Turned by hand through 90°, this latch holds a plug-on feeder to its trunking by hooking behind a flange 1 mm thick, whose edge runs 9.7 mm from the pivot axis. Heights count from the casing's face, positive towards the trunking: the pivot bore, 12.3 mm at its mouths and countersunk to 13.2 mm on the trunking's side, runs from +0.5 to −30.1 mm; a flat detent spring 14 mm wide lies beside the axis, its free face 3.7 mm away, from −16.1 to −30.1 mm; one stop, ending at height 0 and 0.4 mm from the axis on the flange's side, stands 26 to 28 mm along the trunking for the shut position, and a wall 8.3 mm from the axis at the latch's height stops the open one. A cable pull puts 344 N on the hook, the handle may need 30 N and reach 32 mm from the axis, and 20,000 of this hand are made a year.

The hook must hold 344 N yet turn easily in a plastic bore, so it is moulded in acetal, which is strong and slides well.

- **Journal:** 12 mm across and 31 mm long, with a 7 mm bore from the front. With the load 12.2 mm off the axis it sees 4.2 N·m, or 28 MPa in bending plus 5 MPa in tension; acetal yields at about 65 MPa. A thread-forming screw in its end holds a washer behind the sleeve.
- **Detent:** two flats, 4.3 mm from the axis and 90° apart, meet the spring at each end of the swing.
- **Hook:** it reaches about 5.4 mm behind the flange and sits 0.3 mm tighter than the flange is thick. A ramp about 1 mm high on its leading side draws the unit in.
- **Handle:** the arm is 28.5 mm long, for leverage over the detent. It is cored from behind to even the walls, and only the grooved grip keeps the full depth.

The part in build123d (millimetres):

```python
"""Upper latch, drawn shut about its pivot axis.

x runs along the trunking, y away from the flange, and z toward the trunking, which the front faces.
The casing's face, height 0 in the brief, is at z = 13.5.
"""

from build123d import *

FACE_Z, EDGE_T = 13.5, 1  # level of the casing's face; thickness of its flange
ADD, CUT = Mode.ADD, Mode.SUBTRACT
WALL = 2
END_PLAY = 0.2
DRAFT, FINE = 1, 0.6  # degrees: walls; ribs and bores
FAR = 90  # beyond every piece
SEAT_Z = 10
PILOT_D = 3.4
NIP = 0.3  # the hook takes up the play of its journal and draws the unit tight
LATCH_Z = (FACE_Z + EDGE_T - NIP, 21.5)
ARM_L, ARM_IN, HUB = 28.5, -0.5, 8.3
HOOK = [(7.2, -1), (5.3, -14.3), (0, -15.2), (-5.3, -14.3), (-7.2, ARM_IN)]
POCKET_X, POCKET_Y = (1, 4), (-13, -6.5)
GRIP_T, BORE_D, BORE_Z, HUB_R = 2.4, 7, -1, 3
GROOVES, GROOVE_W, GROOVE_DEPTH = (1.5, 3.5, 5.5), 0.8, 0.3
DIMPLE, DIMPLE_D = (-24.5, (ARM_IN + HUB) / 2), 5
ARM_WALL, HUB_CORE, RAMP_H, ROOT_R = 1.6, (5.7, 5.7), 1.5, 0.8
JOURNAL_D = 12
SLEEVE_Z = -16.6
FLAT = 4.3
LEAF_W = 14
PRELOAD, LEAD_IN = 0.6, 1.5  # the leaf presses with about 30 N, and the grip moves with up to 20 N
JOURNAL_Z = SLEEVE_Z - END_PLAY


def rectangle(x0, x1, y0, y1, mode=ADD):
    """A rectangle of the current sketch, between its edges."""
    with Locations(((x0 + x1) / 2, (y0 + y1) / 2)):
        Rectangle(abs(x1 - x0), abs(y1 - y0), mode=mode)


def draw(sketch, start, end, mode=ADD, draft=DRAFT):
    """Extrudes a sketch so that it narrows from the level start to the level end."""
    solid = extrude(sketch, abs(end - start), taper=draft, mode=Mode.PRIVATE)
    add(Pos(Z=start) * (solid if end > start else solid.mirror(Plane.XY)), mode=mode)


def block(x0, x1, y0, y1, start, end, mode=ADD, draft=DRAFT, r=0):
    """A drafted block or pocket."""
    with BuildSketch() as outline:
        rectangle(x0, x1, y0, y1)
        if r:
            fillet(outline.vertices(), r)
    draw(outline.sketch, start, end, mode, draft)


def boss(places, d, start, end, mode=ADD, draft=FINE):
    """Drafted round bosses or holes."""
    with BuildSketch() as circles:
        with Locations(*places):
            Circle(d / 2)
    draw(circles.sketch, start, end, mode, draft)


back, front = LATCH_Z
with BuildPart() as latch:
    with BuildSketch(mode=Mode.PRIVATE) as outline:
        Polygon((HUB, 0), (HUB, HUB), (-ARM_L, HUB), (-ARM_L, ARM_IN), *reversed(HOOK), align=None)
        fillet(outline.vertices().sort_by_distance((HUB, HUB))[0], HUB_R)
    draw(outline.sketch, front, SEAT_Z + 0.5, draft=FINE)
    # Only the finger grip keeps the full depth; it has three grooves
    block(GRIP_T - ARM_L, FAR, -FAR, FAR, SEAT_Z, back, CUT)
    for y in GROOVES:
        block(-FAR, GROOVE_DEPTH - ARM_L, y, y + GROOVE_W, front - 1, SEAT_Z, CUT, -FINE)
    boss([DIMPLE], DIMPLE_D, front, front - GROOVE_DEPTH, CUT)
    # The long arm and the hub are cored from behind
    with BuildSketch(Plane.XY.offset(back)):
        rectangle(GRIP_T + 1 - ARM_L, -FLAT, ARM_IN + ARM_WALL, HUB - ARM_WALL)
        Circle(JOURNAL_D / 2 + 1, mode=CUT)
        with Locations(HUB_CORE):
            Circle(1.1)
    extrude(amount=front - back - GRIP_T, taper=DRAFT, mode=CUT)
    for side in (1, -1):
        block(side * POCKET_X[0], side * POCKET_X[1], *POCKET_Y, front, back + WALL, CUT)
    # Ramp that draws the unit onto the trunking's edge
    with BuildSketch(Plane.XZ.offset(HUB)):
        Polygon((1, back), (HUB, back), (HUB, back + RAMP_H), align=None)
    extrude(amount=HUB, mode=CUT)
    # Journal with a detent flat for each end of the swing
    boss([(0, 0)], JOURNAL_D, back, JOURNAL_Z)
    fillet(latch.edges().sort_by_distance((0, 0, back)).filter_by(GeomType.CIRCLE)[0], ROOT_R)
    with BuildSketch(Plane.XY.offset(JOURNAL_Z)):
        rectangle(-HUB, HUB, FLAT, HUB)
        rectangle(-HUB, -FLAT, -HUB, HUB)
    extrude(amount=LEAF_W + 1, taper=FINE, mode=CUT)
    with BuildSketch(Plane.YZ):  # lead-in for the leaf
        Polygon((FLAT - PRELOAD, JOURNAL_Z), (FLAT + PRELOAD, JOURNAL_Z), (FLAT + PRELOAD, JOURNAL_Z + 2 * LEAD_IN), align=None)
    extrude(amount=HUB, both=True, mode=CUT)
    boss([(0, 0)], BORE_D, front, BORE_Z, CUT)
    boss([(0, 0)], PILOT_D, JOURNAL_Z, BORE_Z - WALL, CUT)

result = latch.part
```
